A reduction gear for a small steering servo, which has to turn around a fixed obstacle. Heights are from the gear's underside.

- The axis is a fixed 1.5 mm steel pin. It stands on a post 3.8 mm across that ends at 4.95 mm. Below 3.75 mm a fixed hood of 3.7 mm radius surrounds the axis.
- Input: a 12-tooth pinion, module 0.3, 20°, shifted out 0.25 module, 9.0 mm away, height -0.5 to 1.7 mm. Ratio 4:1. Its own wheel, 8.1 mm in radius, lies right beneath it.
- Output: a 35-tooth wheel, module 0.4, 25°, shifted in 0.25 module, also 9.0 mm away, height 7.8 to 10.6 mm. Ratio 3.5:1. Its own pinion, 3.1 mm in radius, hangs beneath it, down to 2.1 mm.
- A fixed boss above ends at 11.05 mm.
- Stall torque 0.047 N·m; about 600 rpm.
- Greased, damp air; 100,000 a year.

The hood fills the middle of this gear just where the input teeth have to be, so I shape it as a hat. The 48-tooth wheel is the brim, 1.6 mm wide. The body rises around the hood with 0.45 mm of clearance and a 1 mm wall. At 5.15 mm outside radius it still passes the neighbouring pinion, which leaves 9 - 3.1 = 5.9 mm.

The 10-tooth output pinion stands on the crown. Its teeth carry 0.047 / 0.002 = 23.5 N at stall, so the gear is moulded in glass-filled nylon. A conical collar ties the lower ends of the teeth together and ends 0.5 mm below the driven wheel.

The bore runs only above the post, but over 5.9 mm of pin, which keeps the wide brim from tilting much. The gear rests on the post by the inside of its crown. The gates' stubs are sunk into the brim's underside.

The part in CadQuery (millimetres):

```python
"""Second gear."""

from math import acos, cos, degrees, pi, radians, sin, tan
import cadquery as cq

RIB = 1
PLAY = 0.1
DECK = 20.2
USUAL, STOUT = (20, 1.25, 0.65), (25, 1.2, 0.75)
SHIFT, ROOT_R = 0.25, 0.38  # in modules: pinions are shifted out and wheels in
BACKLASH = 0.13  # of each mesh, in modules; it leaves the nylon teeth room to swell
STAGES = [(10, 53, 0.3, 1.2, USUAL), (12, 48, 0.3, 1.6, USUAL), (10, 35, 0.4, 2.8, STOUT), (10, 32, 0.5, 5.2, STOUT)]
FACES = [stage[3] for stage in STAGES]
TIP_ROOM = 0.35
FACE_GAP, END_PLAY = 0.5, 0.1
GEAR_1_Z = DECK + TIP_ROOM
GEAR_2_Z = GEAR_1_Z + FACES[0] + FACE_GAP
OUTPUT_Z = GEAR_2_Z + FACES[1] + FACE_GAP
TRAIN_TOP = OUTPUT_Z + FACES[3] + FACE_GAP + FACES[2]
GEAR_2_TOP = TRAIN_TOP + TIP_ROOM
RUN_PLAY = 0.03
PIN_D = 1.5
PIN_LEAD_IN = 0.2
GEAR_BORE_D = PIN_D + RUN_PLAY
HOOD_R = 3.7
POST_TOP = 27.2
CROWN_T = 1.6
GATE_WELL_D = 1.6
GATE_WELL_DEEP = 0.3
BRIM_GATE_R = 5.5


def turned(points, x=0, y=0):
    """A body of revolution about an upright axis at x, y, from (radius, height) points."""
    body = cq.Workplane("XZ").polyline(points).close().revolve(360, (0, 0, 0), (0, 1, 0))
    return body.translate((x, y, 0))


def bore(d, mouth, end, lead_in):
    """The room of a hole from its chamfered mouth up to its end."""
    return turned([(0, mouth), (d / 2 + lead_in, mouth), (d / 2, mouth + lead_in), (d / 2, end), (0, end)])


def gate_wells(radius, face, inward):
    """Three dimples in a gear's face, one for each pin gate."""
    floor = face + inward * GATE_WELL_DEEP
    profile = [(0, face), (GATE_WELL_D / 2, face), (GATE_WELL_D / 2 - GATE_WELL_DEEP / 2, floor), (0, floor)]
    return [turned(profile, *polar(radius, 120 * k)) for k in range(3)]


def polar(radius, angle):
    return radius * cos(radians(angle)), radius * sin(radians(angle))


def toothed(teeth, module, pressure_angle, shift, addendum, phase=0):
    """The outline of an involute spur gear with rounded roots, and a tooth at the angle phase."""
    angle, pitch = radians(pressure_angle), module * teeth / 2
    base, tip, root = pitch * cos(angle), pitch + module * addendum, pitch - module * (1.25 - shift)

    def flank(radius, side, middle):
        roll = acos(min(base / radius, 1))
        half = (pi / 2 + 2 * shift * tan(angle) - BACKLASH / 2) / teeth + tan(angle) - angle - tan(roll) + roll
        return polar(radius, middle + side * degrees(half))

    start = base if base - root > module * ROOT_R else root - module / 20
    knee = start + (tip - start) / 3
    low, high = 0.6 * start + 0.4 * knee, 0.6 * knee + 0.4 * tip
    outline = cq.Workplane("XY").moveTo(*flank(root, -1, phase))
    for k in range(teeth):
        middle = phase + 360 * k / teeth
        if start > root:
            outline = outline.lineTo(*flank(start, -1, middle))
        outline = (
            outline.threePointArc(flank(low, -1, middle), flank(knee, -1, middle))
            .threePointArc(flank(high, -1, middle), flank(tip, -1, middle))
            .threePointArc(polar(tip, middle), flank(tip, 1, middle))
            .threePointArc(flank(high, 1, middle), flank(knee, 1, middle))
            .threePointArc(flank(low, 1, middle), flank(max(start, root), 1, middle))
        )
        if start > root:
            outline = outline.lineTo(*flank(root, 1, middle))
        outline = outline.threePointArc(
            polar(root, middle + 180 / teeth), flank(root, -1, middle + 360 / teeth)
        )
    wire = outline.close().val()
    corners = [v for v in wire.Vertices() if v.Center().Length < root + 0.001]
    return cq.Workplane("XY").newObject([wire.fillet2D(module * ROOT_R, corners)]).toPending()


def wheel_of(stage):
    """A tooth faces +X."""
    _, teeth, module, _, (angle, _, addendum) = STAGES[stage]
    return toothed(teeth, module, angle, -SHIFT, addendum)


def pinion_of(stage):
    """A gap faces -X, where a tooth of the mating wheel enters."""
    teeth, _, module, _, (angle, addendum, _) = STAGES[stage]
    return toothed(teeth, module, angle, SHIFT, addendum, 180 + 180 / teeth)


# A hat over the hood, with the wheel as its brim; the pinion stands on a collar on its crown, which ties its teeth
inside, seat, height = HOOD_R + 0.45, POST_TOP + END_PLAY - GEAR_2_Z, GEAR_2_TOP - GEAR_2_Z
crown, outside = seat + CROWN_T, inside + RIB
collar, (teeth, _, module, _, (_, addendum, _)) = TRAIN_TOP - FACES[2] - FACE_GAP - GEAR_2_Z, STAGES[2]
collar_r = module * (teeth / 2 + addendum) + PLAY

gear = (
    wheel_of(1)
    .extrude(FACES[1])
    .union(turned([(0, FACES[1]), (outside, FACES[1]), (outside - 0.1, crown - 0.5), (outside - 0.6, crown), (0, crown)]))
    .union(turned([(0, crown), (collar_r + collar - crown, crown), (collar_r, collar), (0, collar)]))
    .union(pinion_of(2).extrude(height - collar).translate((0, 0, collar)))
    .cut(turned([(0, 0), (inside, 0), (inside - 0.1, seat - 0.4), (inside - 0.5, seat), (0, seat)]))
    .cut(bore(GEAR_BORE_D, seat, height, PIN_LEAD_IN))
)
for well in gate_wells(BRIM_GATE_R, 0, 1):
    gear = gear.cut(well)

result = gear
```
